- Job: upper rear screen of a data jack, and the lever that presses home a cap carrying eight wires.
- Datum: middle of the jack's face; y rearward, z up, mm.
- Hinge: housing seats of 1.7 diameter at y 20.9, z 9.35, from x ±6.1 to ±7.25, open above until the shell is in, then staked over its stubs. Outside x ±7.25 the housing there rises to z 8.2.
- Panel latch ahead: ends at y 23.55, top at z 10.85.
- Cap: back at y 25.0 when home, flat to z 5.95, rounded above. It needs 200 N over the last 2.2, half from each shell, with a finger on each giving 50 N at most.
- Lower shell: meets at z 0. Behind y 33.3 it is 14 wide, with side ridges to x ±7.66 that end at z -8.4.
- Closed, the shells must hold together, and open again by thumbnail.
- Screen spring: presses each inner side at x ±7.5, y 24.8.
- Cable: up to 8.5, on the axis.
- Jack pitch 18; 500,000 a year.

The shell must screen, lever and latch, so I cast it in strong zinc and nickel plate it. The trough has 1.0 mm walls and draws in one direction; a slide between the legs forms the hooks.

Cast stubs of 1.5 mm turn in the housing's seats. Two ribs press the cap about 3.5 mm from the hinge, while the finger field is centred 10 mm from it. The finger force is 100 x 3.5 / 10 = 35 N before friction.

Two rear legs, 0.7 mm thick, hook 0.46 mm under the lower shell's ridges. Reliefs run 7.5 mm up the sides, so each leg flexes over 16 mm and sees about 160 to 200 MPa. Without them it would bend over 8.5 mm and break. The hooks' lower ends are ramped and stand free for a thumbnail.

The cable entry is half of a 9 mm circle with a raised rim.

CAD program (FreeCAD, mm):

```python
"""Upper shell."""

from math import radians, sin, sqrt, tan
import FreeCAD as App
import Part
from FreeCAD import Vector

DRAFT = 0.6
PLAY = 0.05
BODY_W = 17.0
PIVOT_Y = 20.9
PIVOT_Z = 9.35
STUB_D = 1.5
STUB_X = 6.25
WALL, SHELL_TOP, KNUCKLE_R, KNUCKLE_X, SEAM_REBATE = 1.0, 11.0, 1.05, 8.3, 0.4
SHELL_FRONT, ROOF_FRONT, CREASE_Y, STEP_Y, SHELL_END = 22.6, 23.8, 26.2, 33.3, 35.7
GRIP_W, GRIP_Y, GRIP_L, GRIP_DEEP = 12.6, 27.7, 6.3, 0.25
LEG_FRONT, LEG_KNEE, LEG_TIP = 34.8, -5.5, -9.6
LEG_T, HOOK_X, HOOK_Z, HOOK_LAND, RELIEF_W, RELIEF_H, RELIEF_Y = 0.7, 7.2, -8.5, 0.3, 0.9, 7.5, 30.0
RIDGE_X = 7.75
PRESS_GAP, PRESS_T, PRESS_Z = 7.0, 1.4, 4.4
CABLE_D = 9.0
CAP_END = 25.0
SLOPE = tan(radians(DRAFT))
SEAM, CEILING = PLAY / 2, SHELL_TOP - WALL
LEG_BACK = SHELL_END + 0.2


def across(y):
    """The plane across the jack at y; extrusions go toward the face, negative ones toward the cable."""
    return App.Placement(Vector(0, y, 0), App.Rotation(Vector(1, 0, 0), 90))


def outline(*corners):
    """A face through corners (u, v) or (u, v, radius)."""
    points = [Vector(c[0], c[1], 0) for c in corners]
    count = len(points)
    bends = []
    for i, corner in enumerate(corners):
        point = points[i]
        if len(corner) == 2:
            bends.append([point])
            continue
        radius = corner[2]
        back = (points[i - 1] - point).normalize()
        ahead = (points[(i + 1) % count] - point).normalize()
        half = back.getAngle(ahead) / 2
        inward = (back + ahead).normalize()
        length = radius / tan(half)
        bends.append([point + back * length, point + inward * (radius / sin(half) - radius), point + ahead * length])
    edges = []
    for i, bend in enumerate(bends):
        if len(bend) == 3:
            edges.append(Part.Arc(*bend).toShape())
        edges.append(Part.LineSegment(bend[-1], bends[(i + 1) % count][0]).toShape())
    return Part.Face(Part.Wire(edges))


def drafted(profile, width, edge=0):
    """A side profile, as wide as given at the seam and narrowing toward the shell's roof."""
    reach = SHELL_TOP + 1
    low, high = width / 2 + reach * SLOPE, width / 2 - reach * SLOPE
    taper = outline((-low, -reach), (low, -reach), (high, reach), (-high, reach)).extrude(Vector(0, 0, -2 * SHELL_END))
    taper.Placement = across(0)
    body = profile.extrude(Vector(0, 0, 2 * width))
    # u runs along y, v along z
    body.Placement = App.Placement(Vector(-width, 0, 0), App.Rotation(Vector(1, 1, 1), 120))
    body = body.common(taper)
    if edge:
        faces = sorted(body.Faces, key=lambda face: face.CenterOfMass.x)
        body = body.makeFillet(edge, faces[0].Edges + faces[-1].Edges)
    return body


def trough(rear_edge, rear_room):
    """What both shells share, roof upward: walls, knuckles with their stubs, and the ribs that press the cap close behind the pivot."""
    nose, chin, brow, press = PIVOT_Y - KNUCKLE_R, PIVOT_Z - KNUCKLE_R, PIVOT_Z + KNUCKLE_R, CAP_END + PLAY / 2
    side = outline((SHELL_FRONT + chin * SLOPE, SEAM), *rear_edge, (CREASE_Y, SHELL_TOP), (nose, brow - 0.1, 0.95), (nose, chin, 1.0), (SHELL_FRONT, chin))
    room = outline((0, -SHELL_TOP), *rear_room, (ROOF_FRONT, CEILING), (ROOF_FRONT, SHELL_TOP + 1), (0, SHELL_TOP + 1))
    rib = outline((press + 0.02, PRESS_Z, 0.4), (press + PRESS_T, PRESS_Z, 0.4), (press + PRESS_T + 0.1, CEILING), (press - 0.04, CEILING))

    def is_root(edge):
        """The upright edges where the ribs meet the side walls."""
        c = edge.CenterOfMass
        return (
            abs(abs(c.x) - (BODY_W / 2 - WALL)) < 0.2
            and press - 0.1 < c.y < press + PRESS_T + 0.1
            and PRESS_Z + 1 < c.z < CEILING - 1
        )

    shell = drafted(side, BODY_W, edge=0.3).cut(drafted(room, BODY_W - 2 * WALL))
    shell = shell.fuse(drafted(rib, BODY_W - WALL).cut(drafted(room, PRESS_GAP))).removeSplitter()
    shell = shell.makeFillet(0.3, [e for e in shell.Edges if is_root(e)])
    for hand in (-1, 1):
        stub = Part.makeCylinder(
            STUB_D / 2,
            BODY_W / 2 - WALL / 2 - STUB_X,
            Vector(hand * STUB_X, PIVOT_Y, PIVOT_Z),
            Vector(hand, 0, 0),
        )
        shell = shell.fuse(stub)
    # the knuckle lies a little below the side
    for x in (-BODY_W, KNUCKLE_X):
        shell = shell.cut(Part.makeBox(BODY_W - KNUCKLE_X, SHELL_FRONT, SHELL_TOP, Vector(x, 0, 0)))
    return shell


def between_legs(bottom):
    """The room that leaves the upper shell's legs thin enough to spring; reliefs thin the sides above them and free these from the rear wall."""
    leg, wall = BODY_W / 2 - LEG_T, BODY_W / 2 - WALL - RELIEF_W
    room = drafted(outline((STEP_Y, bottom), (2 * SHELL_END, bottom), (2 * SHELL_END, SEAM), (STEP_Y, SEAM)), 2 * leg)
    relief = outline(
        (wall, 0), (leg, 0), (leg - RELIEF_H * SLOPE, RELIEF_H, 0.4), (wall, RELIEF_H, 0.4)
    ).extrude(Vector(0, 0, -(2 * SHELL_END - RELIEF_Y)))
    for part in (relief, relief.mirror(Vector(0, 0, 0), Vector(1, 0, 0))):
        part.Placement = across(RELIEF_Y)
        room = room.fuse(part)
    return room.removeSplitter()


inner, leg = SHELL_END - WALL, BODY_W / 2 - LEG_T / 2
edge = [(STEP_Y + 0.1, SEAM), (LEG_FRONT - 0.2, LEG_KNEE, 10), (LEG_FRONT, LEG_TIP, 0.4), (LEG_BACK, LEG_TIP, 0.5), (SHELL_END - 0.2, SHELL_TOP, 0.7)]
room = [(SHELL_END + 1, -SHELL_TOP), (SHELL_END + 1, SEAM), (inner, SEAM), (inner - 0.2, CEILING, 0.4)]
shell = trough(edge, room).cut(between_legs(-SHELL_TOP))

# rim of the cable entry
rim_r = CABLE_D / 2 + WALL
rim_x = sqrt(rim_r**2 - SEAM**2)
left, right = Vector(-rim_x, SEAM, 0), Vector(rim_x, SEAM, 0)
arch = Part.Wire([Part.Arc(left, Vector(0, rim_r, 0), right).toShape(), Part.LineSegment(right, left).toShape()])
rim = Part.Face(arch).extrude(Vector(0, 0, -(LEG_BACK - SHELL_END + WALL / 2)))
rim.Placement = across(SHELL_END - WALL / 2)
cable = Part.makeCylinder(CABLE_D / 2, SHELL_END, Vector(0, STEP_Y, 0), Vector(0, 1, 0))
shell = shell.fuse(rim).cut(cable)

# rebate along the seam
for x in (-BODY_W, BODY_W / 2 - SEAM_REBATE):
    rebate = Part.makeBox(BODY_W / 2 + SEAM_REBATE, STEP_Y + 0.1, SEAM_REBATE, Vector(x, 0, 0))
    shell = shell.cut(rebate)

# hooks; their ramps stand free under the lower shell's tail, where thumbnails spread them
hook = outline(
    (leg, HOOK_Z), (HOOK_X, HOOK_Z), (HOOK_X, HOOK_Z - HOOK_LAND), (RIDGE_X, LEG_TIP + HOOK_LAND), (leg, LEG_TIP + HOOK_LAND)
).extrude(Vector(0, 0, -(SHELL_END - LEG_FRONT + 0.1)))
for part in (hook, hook.mirror(Vector(0, 0, 0), Vector(1, 0, 0))):
    part.Placement = across(LEG_FRONT)
    shell = shell.fuse(part)

# finger field, fading out rearward
grip = outline(
    (-GRIP_W / 2, 0, 0.7), (GRIP_W / 2, 0, 0.7), (GRIP_W / 2, GRIP_L + 1, 0.7), (-GRIP_W / 2, GRIP_L + 1, 0.7)
).extrude(Vector(0, 0, 1))
grip.Placement = App.Placement(
    Vector(0, GRIP_Y, SHELL_TOP - GRIP_DEEP),
    App.Rotation(Vector(0, 0, 1), Vector(0, -GRIP_DEEP, GRIP_L)),
)
result = shell.cut(grip).removeSplitter()
Part.show(result)
```
